Our nose cover is a 2 mm steel wall, rolled to a curve and open at the top. Its upper edge is too soft for a 400 N push, and the front of a flat sheet ledge has to be screwed down there. One piece should do both jobs; 200 a year.

Datum is the drive axle's middle, with x negative towards the nose. The wall's inner face is flat at x −498 for 121 mm to each side. It then turns 19° at radius 148, 23° at radius 498 and 48° at radius 23 into the straight sides, with 3 mm straights between the bends.

The ledge's underside lies 2 mm below the wall's top. Its two M4 screws are at x −488, 118 mm left and right. On the centreline the ledge has a scanner opening whose front edge is at x −474; keep out of it.

A flat strip on edge to the wall is stiff in exactly the direction of the push, and laser cutting gives it the wall's curve without bending. I use 4 mm S235, welded inside the wall in short stitches so that the thin sheet stays true.

The outer edge follows the wall with a gap of 0.1. The strip is 20 wide, so on the centreline it ends at x −478, 4 mm short of the scanner opening. It runs round both curved facets and stops at x −380, inside the last bend.

Its top carries the ledge. The two M4 threads lie in the middle of the strip and have more than five turns in 4 mm. They are cut after welding, so heat does not spoil them.

The model, in CadQuery:

```python
"""Nose rib. x and y start from the drive axle's middle; z = 0 is the rib's underside, and the ledge lies on its top."""

import math
import cadquery as cq

LENGTH = 1000
WIDTH = 710
SKIN = 2
FACET_R = 500
END_BENDS = [(19, 150), (23, FACET_R), (48, 25)]  # angle and outside radius, from the centre face to the side
BEND_LAND = 3  # straight between two rolled bends
RIB_W = 20
RIB_T = 4
RIB_X = 380
RIB_GAP = 0.1
RIB_SCREWS = [(-488, -118), (-488, 118)]


def sin(angle):
    return math.sin(math.radians(angle))


def cos(angle):
    return math.cos(math.radians(angle))


def end_corners(inset=0.0):
    """Start and end of each bend of an end, as (depth behind the centre face, distance from the first bend)."""
    depth = across = heading = 0
    corners = []
    for angle, radius in END_BENDS:
        if heading:
            depth, across = depth + BEND_LAND * sin(heading), across + BEND_LAND * cos(heading)
        start = (depth, across)
        depth += (radius - inset) * (cos(heading) - cos(heading + angle))
        across += (radius - inset) * (sin(heading + angle) - sin(heading))
        heading += angle
        corners.append((start, (depth, across)))
    return corners


END_FLAT = WIDTH / 2 - end_corners()[-1][1][1]  # half of the centre face


def plan(inset=0.0):
    """The nose half of the robot's outline, inset all round, as a plate of the rib's thickness."""
    face_x = inset - LENGTH / 2
    outline = cq.Workplane("XY").moveTo(face_x, 0)
    for start, end in end_corners(inset):
        outline = outline.lineTo(face_x + start[0], END_FLAT + start[1]).tangentArcPoint(
            (face_x + end[0], END_FLAT + end[1]), relative=False
        )
    return (
        outline.lineTo(0, WIDTH / 2 - inset)
        .lineTo(0, 0)
        .close()
        .extrude(RIB_T)
        .mirror("XZ", union=True)
    )


# A strip that is welded along the inside of an end cover
nose = (
    cq.Workplane("XY")
    .box(LENGTH - RIB_X, 2 * WIDTH, RIB_T, centered=(False, True, False))
    .translate((-LENGTH, 0, 0))
)
rib = plan(SKIN + RIB_GAP).cut(plan(SKIN + RIB_W)).intersect(nose)
rib = rib.cut(cq.Workplane("XY").pushPoints(RIB_SCREWS).circle(4 / 2).extrude(RIB_T))

result = rib
```
